Two tracks, left and right, carry the toes of a handle that raises and locks a heavy oil filter. We need 800 a year.

Measure from the running surface (z 0), the back face of the front crossbar (x 0) and the cabinet's centre line, in mm. Each track joins the crossbar at x 0 and the rear bracket at x -696.5. The toes are 4 thick and run 109 to 113 from the centre line. The handle turns on a rod whose ends reach 120 from the centre line and come down to about z 16; keep the space above the surface clear from there inward. The filter slides out over the tracks, with its underside at about z 33 where it passes x 0. Locked, each toe presses down with 210 N at x -6.

When the handle is lowered as a ramp, its toes must be held down by a 12 mm pin at x -101, z 18, which points inward from the track. With the soaked filter's 265 N at the ramp's tip, each pin is pushed up with 265 x 195 / 105 / 2, about 250 N. A filter panel slides below z -47. Oil drips on the tracks.

A toe needs a flat to slide on, and the pin needs something upright to sit in. Standard 35 x 35 x 4 mm angle offers both, so the rail is S235 angle sawn to 696.5 mm, drilled, welded into the lift base and zinc plated.

The flat leg lies 95 to 130 mm from the centre line, with the toe near the middle of its clear width. The upright stands on the outer side, 13 mm clear of the toe and 6 mm clear of the rod's ends. It reaches z 31, about 2 mm below the filter on its way out, so a taller angle would not do.

Its pin hole is 12.2 mm, centred 18 mm above the running surface. The rail has one near each end, so the same piece turns round to serve left or right; only the front hole is used.

The worst bending is at that hole, when the pin is pushed up: 250 x 596 x 101 / 697 over 777 mm³ gives 28 MPa, before any twist. A 35 x 4 mm flat without the upright would see about 230 MPa, close to its yield point.

The part in FreeCAD (millimetres):

```python
"""Lift rail. An angle, drilled at both ends so that it serves on either side.

Here x starts at mid-length, y at the upright's outer face and z at the underside:
the running surface is at z 4, and the crossbar's back face at x 348.25.
"""

import FreeCAD as App
import Part
from FreeCAD import Vector

WALL = 2.5
BAR = 4
PLATE = 5
HALF = 356
INSIDE = HALF - WALL
CROSSBAR_FRONT = 351
RAIL_W = 35
RAIL_L = CROSSBAR_FRONT + INSIDE - 2 * BAR
RAIL_X = BAR - INSIDE + RAIL_L / 2
TOE_PIN_X = 246
TOE_PIN_UP = 18
ROD_D = 12
TAB_PLAY = 0.1
SIDES = (-1, 1)


def facing(at, way):
    """A place at a point, with its z along way."""
    return App.Placement(Vector(*at), App.Rotation(Vector(0, 0, 1), Vector(*way)))


TOE_PIN_HOLES = [facing((side * (TOE_PIN_X - RAIL_X), 0, BAR + TOE_PIN_UP), (0, -1, 0)) for side in SIDES]


def pierce(shape, places, diameter, depth=PLATE + 1):
    pin = Part.makeCylinder(diameter / 2, 2 * depth, Vector(0, 0, -depth))
    for place in places:
        shape = shape.cut(pin.transformed(place.toMatrix()))
    return shape


profile = Part.makePolygon([
    Vector(-RAIL_L / 2, y, z)
    for y, z in [(0, 0), (RAIL_W, 0), (RAIL_W, BAR), (BAR, BAR), (BAR, RAIL_W), (0, RAIL_W), (0, 0)]
])
rail = Part.Face(profile).extrude(Vector(RAIL_L, 0, 0))
rail = pierce(rail, TOE_PIN_HOLES, ROD_D + 2 * TAB_PLAY)

result = rail
Part.show(result)
```
